Design a cross member for the legs of a carton conveyor; 180 are needed a year.

The conveyor stands on six pairs of legs made of 50 mm square tube, anchored to the floor. Within a pair the inner faces are 490 mm apart, and that distance sets the width of the carton lane. The member joins them 500 mm above the floor. Nothing else passes there.

The worst load comes from an air cylinder on one side of the lane. At worst, a jammed carton makes it spread the two sides with 1.87 kN, about 920 mm above the floor. Assume that one pair of legs takes all of it and that their feet act as hinges. The frame is welded in one piece and then painted.

With hinged feet, the jam pulls on the tie with 1.87 kN x 920 / 500 = 3.4 kN. S235 box tube of 40 x 40 x 3 mm has about 420 mm² of section, so that is only 8 MPa. A far smaller bar would hold the pull; the tube is there to keep the legs square, which needs stiff ends.

Stiff ends also bend the tie. At its height the jam bends each leg with 1.87 kN x 420 mm = 785 N m. The tie and the leg below it share that by their stiffness, 2 x 9.3 cm⁴ / 490 mm against 3 x 19.5 cm⁴ / 500 mm, so the tie takes a quarter, about 190 N m. On its section modulus of 4.66 cm³ that is 41 MPa, and 49 MPa with the pull, a fifth of the yield strength of 235 MPa.

The tie can be welded all round, but only the welds above and below it are plain fillets on the leg's flat face. The leg's corners have a radius of 6 mm, so its flat is 38 mm wide and the 40 mm tie covers it. Along the tie's sides the weld fills the groove beside the round. The upper and lower fillets are enough by themselves: with a throat of 3 mm on 28 mm of straight edge, the worse one carries 4.8 kN from bending and 1.7 kN of the pull, which is 78 MPa.

It is sawn square to 490 mm, with no holes or end plates. The cut length spaces the legs while the frame is tacked, so the saw's stop sets the width of the lane.

CAD program (CadQuery, mm):

```python
"""Infeed tie. It is drawn along z with the origin in its middle; in the frame it lies level, with its axis 500 above the floor."""

import cadquery as cq

TUBE_40 = (40, 40, 3)  # a stock box section: width, height, wall
FEED_HALF = 295
FEED_LEG = (50, 50, 3)

w, h, wall = TUBE_40
length = 2 * (FEED_HALF - FEED_LEG[0])

bore = cq.Workplane("XY").box(w - 2 * wall, h - 2 * wall, length).edges("|Z").fillet(wall)
tie = cq.Workplane("XY").box(w, h, length).edges("|Z").fillet(2 * wall).cut(bore)

result = tie
```
